This piece keeps a gantry's track wheel in the middle of its truck. From the wheel's mid-plane, the outer face of each bearing lies at 28 mm and the inner face of the truck's side plate at 98 mm; one piece fills each gap, around a fixed axle of 24.98 mm. It may touch only the bearing's inner ring, which is 33.6 mm across, since the seal beside it turns. The truck is welded, so the gap varies by a few tenths. The wheel and its two spacers go in first, then the axle is pushed through all of them. Side loads are small. The yearly need is 480.

A plain tube does this, turned and bored from C45 bar in one chucking so that its ends can be faced square to the bore. The nominal gap is 70 mm; at 69.7 mm long the tube still goes in when the welded truck has closed up by a little, and the wheel can wander sideways by no more than that play allows. An outside diameter of 32 mm stays about 0.6 mm inside the edge of the inner ring even when the tube hangs to one side on the axle, clear of the turning seal. The 25.4 mm bore slips over the axle with 0.42 mm to spare. Chamfers of 0.5 mm on every edge guide the axle in as it is pushed through. Black finish is enough inside the truck.

CAD program (FreeCAD, mm):

```python
"""Wheel spacer. The axle runs along z; z = 0 is the end against the bearing, 28 mm from the wheel's mid-plane."""

import FreeCAD as App
import Part
from FreeCAD import Vector

LEAD_IN = 0.5
WELD_PLAY = 0.3
TRUCK_W = 220
TRUCK_T = 12
TRUCK_IN = TRUCK_W - 2 * TRUCK_T
WHEEL_W = 56
SPACER = (25.4, 32)


def sleeve(inside, outside, low, high, edge=LEAD_IN):
    """A tube with every edge chamfered."""
    base = Vector(0, 0, low)
    tube = Part.makeCylinder(outside / 2, high - low, base).cut(Part.makeCylinder(inside / 2, high - low, base))
    return tube.makeChamfer(edge, [e for e in tube.Edges if isinstance(e.Curve, Part.Circle)])


length = (TRUCK_IN - WHEEL_W) / 2 - WELD_PLAY

result = sleeve(*SPACER, 0, length)
Part.show(result)
```
